Small toothed idlers guide the belts in a robot's wrist. Each has a rim turned on one side only, because the cutter must run out on the other. Please give that open side its rim after the teeth are cut. Four go into each robot, 800 a year.

Datum is the idler's open tooth end. A spigot 18.4 mm in diameter stands out 1.5 mm from it, and nothing may stand out further. The belt's back runs at 13.3 mm radius, and the belt is 1 mm narrower than the toothed face. It touches the rim lightly, with a few newtons, as it leaves a twist. The idler turns at up to 10,000 rpm and is never taken apart.

What is missing is a thin ring, so I cut one by laser from 1.5 mm S235 sheet. It ends flush with the spigot.

The outside is 28 mm, which puts the edge 0.7 mm above the belt's back. The bore is 18.6 mm and leaves 0.1 mm all round the spigot for retaining compound. The ring also lies flat against the ends of the teeth, so the glue holds on two faces, and a few newtons from the belt's edge are little for it. As the idler is never taken apart, screws or a snap ring would only add height and cost.

Steel stands the rubbing of the belt better than aluminium at this thickness. The rings are tumbled, because a burr would cut the belt, and zinc-plated against rust.

The model, in build123d:

```python
"""Idler rim."""

from build123d import *

PULLEY_RIM = 1.5
IDLER_RIM_R = 14
IDLER_RIM_BORE = 18.6


def spin(profile, plane=Plane.XY, mode=Mode.ADD):
    """Revolves a closed list of (radius, height) about the plane's normal."""
    outline = Wire.make_polygon([plane.from_local_coords((r, 0, z)) for r, z in profile])
    return revolve(Face(outline), Axis(plane.origin, plane.z_dir), mode=mode)


def sleeve(bore, d, z0, z1, plane=Plane.XY, mode=Mode.ADD):
    return spin([(bore / 2, z0), (d / 2, z0), (d / 2, z1), (bore / 2, z1)], plane, mode)


d = 2 * IDLER_RIM_R
bore = IDLER_RIM_BORE
length = PULLEY_RIM

with BuildPart() as piece:
    sleeve(bore, d, 0, length)

result = piece.part
```
